- Backs up a piston rod's lip seal and passes the end load of a small air cylinder to its circlip.
- It lies in a 9 mm bore. Datum: outer face of the rod cover, which also carries the seal's heel, from 4 to 7 mm diameter.
- The circlip (DIN 472, bore 9, 0.8 mm thick) has its inner face 3 mm forward of that datum.
- A 3.95 mm ground rod slides through and must not be touched.
- Load: 26 N from air at 0.7 MPa, 40 N at proof, and cushion blows of about 120 N.
- Open to workshop air on the front side; 6,000 a year.

This is a plain ring, so it is turned from brass C360 bar and nickel plated against tarnish.

The thickness of 3 mm fills the space between cover and circlip. The outside is 8.92 mm, which leaves room in the 9 mm bore for the plating. The hole is 4.2 mm: it clears the rod by 0.125 mm all round, yet supports nearly the whole heel of the seal, so little rubber can be pushed into the gap. The hole's outer edge has a 0.3 mm chamfer, and both rims are broken by 0.2 mm.

The part in build123d (millimetres):

```python
"""Seal support."""

from build123d import *

EDGE = 0.2  # broken edges
LEAD_IN = 0.3
MOUTH_D = 9
FIT = 0.08  # off the spigots of covers and supports, with room for their coats
SUPPORT_L, SUPPORT_BORE = 3, 4.2
UP = (0, 0, 1)
ON_BASE = (Align.CENTER, Align.CENTER, Align.MIN)
UNDER = (Align.CENTER, Align.CENTER, Align.MAX)


def facing(points, way):
    """Places for holes whose mouths look this way."""
    return Locations(*[Plane(p, z_dir=way).location for p in points])


def countersink(mouth, d):
    Cone(d / 2, mouth / 2, (mouth - d) / 2, align=UNDER, mode=Mode.SUBTRACT)


def hole(d, depth, mouth=None):
    Cylinder(d / 2, depth, align=UNDER, mode=Mode.SUBTRACT)
    if mouth:
        countersink(mouth, d)


with BuildPart() as support:
    Cylinder((MOUTH_D - FIT) / 2, SUPPORT_L, align=ON_BASE)
    chamfer(support.edges().filter_by(GeomType.CIRCLE), EDGE)
    with facing([(0, 0, SUPPORT_L)], UP):
        hole(SUPPORT_BORE, SUPPORT_L, SUPPORT_BORE + 2 * LEAD_IN)

result = support.part
```
